The bonnet closes the top of a DN50 control valve, guides the plug, houses the stem seal and carries the actuator. We need 2,000 a year. Heights are from the body's top face.

- Body: top flange 130 mm across; four M12 studs on a 106 mm circle, at 45° to front and back, 30 mm high; recess 86 mm wide and 6 deep, over a 74 mm mouth. The gasket in it, 74 x 85 mm, must end 2.4 mm thick.
- Guide bush: 32 mm outside, 20 long, from -35 to -15, with a retaining ring for a 32 mm bore below it.
- Plug shank: 23.85 mm; its top rises to +15.5.
- Stem: 13.95 mm. Its packing and spring are 22 mm across and fill +23 to +69.
- Gland nut: M24x1.5, stopping on the bonnet's top at +88.
- Yoke: foot at +69, bore 60 mm, ring 96 mm; two M10 bolts on a 79 mm circle, front and back.

Fluid reaches 200 °C and 16 bar, tested at 24. The yoke pulls up with 4.4 kN.

This piece puts guide, packing and yoke on one axis, so I make it one investment casting in 304 (casting grade CF8), solution annealed, and turn the yoke's spigot true to the guide bore.

The 16 mm flange meets the body metal to metal. A step 3.6 mm deep reaches into the 6 mm recess and leaves the gasket its 2.4 mm. A 48 mm boss hangs 39 mm down to hold the bush, with a groove under it for the ring.

Above the bush a 26 mm room reaches to +19, so the plug's shank stops 3.5 mm short of its roof. A 4 mm cross hole drains that room and lets fluid in and out as the shank moves.

A 56 mm neck joins the flange to a 100 mm pad, 12 mm thick. The 41 mm between them leaves room for the stud nuts and for the yoke's nuts under the pad. A 59.9 mm spigot takes the yoke's side load, so its two bolts only pull, with 2.2 kN each.

CAD program (CadQuery, mm):

```python
"""Bonnet."""

import cadquery as cq

CLEAR = {5: 5.5, 6: 6.6, 8: 9, 10: 11, 12: 13.5}
VENT_D = 4
TOP_D = 130
STUD_PCD = 106
MOUTH_D, RECESS_D, RECESS_DEPTH, GASKET_T = 74, 86, 6, 2.4
BONNET_T, NECK_D, NECK_TOP, PAD_D, PAD_TOP, SPIGOT_D, BONNET_H = 16, 56, 57, 100, 69, 60, 88
BOSS_D = 48
BOSS_L = 39
GUIDE_D = 32
GUIDE_L = 20
GUIDE_Z = -35
ROOM_D = 26
ROOM_TOP = 19
BALANCE_Z = -12
CLIP_D, CLIP_W = 33.7, 1.3  # DIN 472 groove; its ring keeps the guide bush in when heat eases the fit
THROAT_D, BOX_D, BOX_FLOOR, GLAND_THREAD, GLAND_TAP = 14.5, 22, 23, 24, 17
STEP, SKIRT = RECESS_DEPTH - GASKET_T, RECESS_DEPTH + 2  # the flanges meet, and so set the gasket's squeeze
BONNET_FOOT = [(BOSS_D / 2 - 1, -BOSS_L), (BOSS_D / 2, 1 - BOSS_L), (BOSS_D / 2, -SKIRT), (MOUTH_D / 2 - 0.5, -SKIRT), (MOUTH_D / 2 - 0.5, -STEP),
               (RECESS_D / 2 - 0.05, -STEP), (RECESS_D / 2 - 0.05, 0), (TOP_D / 2 - 1, 0), (TOP_D / 2, 1), (TOP_D / 2, BONNET_T)]
BONNET_NECK = [(NECK_D / 2, BONNET_T), (NECK_D / 2, NECK_TOP), (PAD_D / 2, NECK_TOP)]
BONNET_HEAD = [(PAD_D / 2, PAD_TOP - 0.5), (PAD_D / 2 - 0.5, PAD_TOP), (SPIGOT_D / 2 - 0.05, PAD_TOP),
               (SPIGOT_D / 2 - 0.05, BONNET_H - 1), (SPIGOT_D / 2 - 1, BONNET_H)]
GUIDE_SEAT = [(THROAT_D / 2, ROOM_TOP), (ROOM_D / 2, ROOM_TOP), (ROOM_D / 2, GUIDE_Z + GUIDE_L), (GUIDE_D / 2, GUIDE_Z + GUIDE_L),
              (GUIDE_D / 2, 1 - BOSS_L), (GUIDE_D / 2 + 0.5, -BOSS_L)]
PACKING_BOX = [(GLAND_THREAD / 2 - 0.75, BONNET_H), (GLAND_THREAD / 2 - 0.75, BONNET_H - GLAND_TAP - 2.5), (BOX_D / 2, BONNET_H - GLAND_TAP - 3.5),
               (BOX_D / 2, BOX_FLOOR), (THROAT_D / 2, BOX_FLOOR)]
FOOT_BOLTS = 79


def rod(d, z0, z1):
    return cq.Workplane("XY", origin=(0, 0, z0)).circle(d / 2).extrude(z1 - z0)


def neck_edge(z):
    """The neck's circle at height z."""
    r = NECK_D / 2 + 1
    return cq.selectors.BoxSelector((-r, -r, z - 1), (r, r, z + 1), boundingbox=True)


# a profile of (radius, z), revolved about z
part = (
    cq.Workplane("XZ")
    .polyline([*BONNET_FOOT, *BONNET_NECK, *BONNET_HEAD, *PACKING_BOX, *GUIDE_SEAT])
    .close()
    .revolve(360, (0, 0), (0, 1))
    .edges(neck_edge(BONNET_T)).fillet(8)
    .edges(neck_edge(NECK_TOP)).fillet(2.5)
)
part = part.cut(rod(GLAND_THREAD, BONNET_H - GLAND_TAP, BONNET_H))
part = part.cut(rod(CLIP_D, GUIDE_Z - CLIP_W, GUIDE_Z))
part = (
    part.copyWorkplane(cq.Workplane("XY", origin=(0, 0, BONNET_T)))
    .polarArray(STUD_PCD / 2, 45, 360, 4)
    .hole(CLEAR[12], BONNET_T)
)
part = (
    part.copyWorkplane(cq.Workplane("XY", origin=(0, 0, PAD_TOP)))
    .polarArray(FOOT_BOLTS / 2, 90, 360, 2)
    .hole(CLEAR[10], PAD_TOP - NECK_TOP)
)
vent = cq.Workplane("YZ", origin=(0, 0, BALANCE_Z)).circle(VENT_D / 2).extrude(25)
part = part.cut(vent)  # drains the room over the plug's shank

result = part
```
